A robot's tool is turned by a belt that drives a nut on its spindle, and this part is the wheel on that nut. From the nut's upper face a spigot of 25 mm stands 3 mm high, with four M4 threads round it on a 33 mm circle. The belt is HTD with 5 mm pitch, 10 mm wide, and runs from 2 to 12 mm above that face. Its motor wheel has 16 teeth and a rim above the belt; the nut must turn 2.5 times slower. Another wheel spins 14 mm above the face, and the housing leaves a radius of 37 mm. Peak torque is 10.5 N m, at up to 420 rpm. One per robot, 50 a year.

A ratio of 2.5 to a 16-tooth wheel fixes 40 teeth, which gives a tip diameter of 62.5 mm. At 10.5 N m the belt pulls with 10.5 / 0.0318 = 330 N, and each screw carries about 160 N.

Height is the tight measure. The wheel is 13 mm high and leaves 1 mm to the one above, so no screw head may stand out. A well of 41 mm diameter, 6 mm deep, sinks the four M4 heads, and a 7 mm web below it takes the clamping. The 25 mm bore centres on the spigot.

The teeth are 11.5 mm wide for a 10 mm belt. One rim, on the nut's side, is enough, because the motor wheel guards the belt's other edge. The rim is 67.5 mm across and stays 3 mm off the housing. The part is turned from 6061-T6, then the teeth are milled.

The part in FreeCAD (millimetres):

```python
"""Spline nut pulley, drawn upside down: z = 0 is its upper face, and z = 13 lies on the nut."""

import math
import FreeCAD as App
import Part
from FreeCAD import Vector

CLEAR = {4: 4.5}  # ISO 273 medium
TOOTH = 5
TOOTH_R = 1.6
TOOTH_TIP = 0.5
TOOTH_DEEP = 2.16
PITCH_LINE = 0.57
RIM_T = 1.5
TEETH, WIDE, BORE = 40, 11.5, 25
PULLEY_PCD = 33
PULLEY_WEB = 7
PULLEY_WELL = 41
X = Vector(1, 0, 0)
Z = Vector(0, 0, 1)


def ring(count, diameter, start=0):
    """Points on a bolt circle."""
    turns = [math.radians(start + 360 * k / count) for k in range(count)]
    return [Vector(diameter / 2 * math.cos(t), diameter / 2 * math.sin(t), 0) for t in turns]


def turned(profile):
    """A profile of (radius, z) revolved about z."""
    points = [Vector(x, 0, z) for x, z in profile]
    return Part.Face(Part.makePolygon(points + points[:1])).revolve(Vector(0, 0, 0), Z, 360)


def pulley_r():
    return round(TEETH * TOOTH / math.tau - PITCH_LINE, 2)


def pulley_profile():
    """The blank: teeth from z = 0 up to a rim; a nut's pulley has a well for its screws, on the side away from the nut."""
    r, b, top = pulley_r(), BORE / 2 + 0.01, WIDE + RIM_T
    well = PULLEY_WELL / 2
    return [(r - 0.5, 0), (r, 0.5), (r, WIDE), (r + 2.5, WIDE), (r + 2.5, top),
            (b, top), (b, top - PULLEY_WEB), (well, top - PULLEY_WEB), (well, 0)]


def groove():
    """Half of the groove on +x: where the tip's radius starts, its centre, where it meets the groove's radius."""
    root, reach = pulley_r() - TOOTH_DEEP + TOOTH_R, pulley_r() - TOOTH_TIP + 0.02
    x = (reach ** 2 + root ** 2 - (TOOTH_R + TOOTH_TIP) ** 2) / (2 * root)
    tip, root = Vector(x, math.sqrt(reach ** 2 - x ** 2), 0), X * root
    return tip + Vector(tip).normalize() * TOOTH_TIP, tip, root + (tip - root).normalize() * TOOTH_R, root


def make_pulley():
    start, tip, flank, root = groove()
    middle = tip + (start + flank - tip * 2).normalize() * TOOTH_TIP
    outer = start + X

    def other(p):
        return Vector(p.x, -p.y, 0)

    one = Part.Wire([
        Part.Arc(start, middle, flank).toShape(),
        Part.Arc(flank, root - X * TOOTH_R, other(flank)).toShape(),
        Part.Arc(other(flank), other(middle), other(start)).toShape(),
        Part.LineSegment(other(start), other(outer)).toShape(),
        Part.LineSegment(other(outer), outer).toShape(),
        Part.LineSegment(outer, start).toShape(),
    ])
    cutter = Part.Face(one).extrude(Z * WIDE)
    grooves = [cutter.rotated(Vector(0, 0, 0), Z, 360 * k / TEETH) for k in range(TEETH)]
    holes = [Part.makeCylinder(CLEAR[4] / 2, WIDE + RIM_T, p) for p in ring(4, PULLEY_PCD, 45)]
    return turned(pulley_profile()).cut(grooves + holes).removeSplitter()


result = make_pulley()
Part.show(result)
```
